At the rear of a pallet robot, a recess with a 45° face holds an emergency stop button and two charging contacts. This part is that face.

Datum: middle of the face's upper edge, distances measured down the slope.
- It fills a recess 260 mm wide between side plates. It runs from the top panel's underside to the end panel's inner face, 79 mm lower and 79 mm further out, and is welded in.
- Stop button: 22 mm type to IEC 60947-5-1 (22.3 mm hole), with a 40 mm head, centred 91 mm down.
- Contacts: insulating blocks, 72 × 70 mm, at x = ±82, 56 mm down. Each has M4 screws 27 mm above and below its centre.
- Behind each block, live 10 mm washers sit 18 mm to each side of its centre. Metal must stay 6 mm away from them.
- 50 a year.

This is a flat plate with holes, 260 × 111.7 mm, since 79 mm each way at 45° is 79 × √2. It is laser-cut from 3 mm 5052, which can be welded into an aluminium recess and is stiff enough to press a button on.

The live parts decide the large openings. Behind each insulating block I cut a window of 60 × 26 mm. It leaves 7 mm from a washer to the metal sideways and 8 mm up and down. The block is larger than the window, so it covers it completely, and its two M4 screws still find metal above and below.

The stop button sits on the centre line, low on the slope. Its 40 mm head has 26 mm of free space to the block on either side, so a hand can strike it without touching the contacts.

The part in FreeCAD (millimetres):

```python
"""Rear console. The origin is the middle of the upper edge, on the plate's back; the outer face is at z = 3, and -y runs down the slope."""

import math

import FreeCAD as App
import Part
from FreeCAD import Vector

SKIN = 3
RECESS = 82
REAR_RECESS_X = 130
CONSOLE_L = (RECESS - SKIN) * math.sqrt(2)
STOP_AT = (0, 91)
CONTROL_HOLE = 22.3  # IEC 60947-5-1 panel hole
CHARGE_X = 82
CHARGE_SCREWS = [(0, -27), (0, 27)]
CLEARANCE = {3: 3.4, 4: 4.5, 5: 5.5, 6: 6.6, 8: 9, 10: 11}
SIDES = (-1, 1)


def shifted(points, dx=0, dy=0):
    return [(x + dx, y + dy) for x, y in points]


def window(xs, ys, radius=12):
    box = Part.makeBox(abs(xs[1] - xs[0]), abs(ys[1] - ys[0]), SKIN, Vector(min(xs), min(ys), 0))
    return box.makeFillet(radius, [e for e in box.Edges if e.BoundBox.ZLength > SKIN / 2])


def holes(d, points):
    return [Part.makeCylinder(d / 2, SKIN, Vector(x, y, 0)) for x, y in points]


console = Part.makeBox(2 * REAR_RECESS_X, CONSOLE_L, SKIN, Vector(-REAR_RECESS_X, -CONSOLE_L, 0))
cuts = holes(CONTROL_HOLE, [(STOP_AT[0], -STOP_AT[1])])  # the emergency stop button
for s in SIDES:  # the charging contacts
    cuts += holes(CLEARANCE[4], shifted(CHARGE_SCREWS, s * CHARGE_X, -CONSOLE_L / 2))
    cuts.append(window((s * (CHARGE_X - 30), s * (CHARGE_X + 30)), (-CONSOLE_L / 2 - 13, -CONSOLE_L / 2 + 13), 8))

result = console.cut(cuts)
Part.show(result)
```
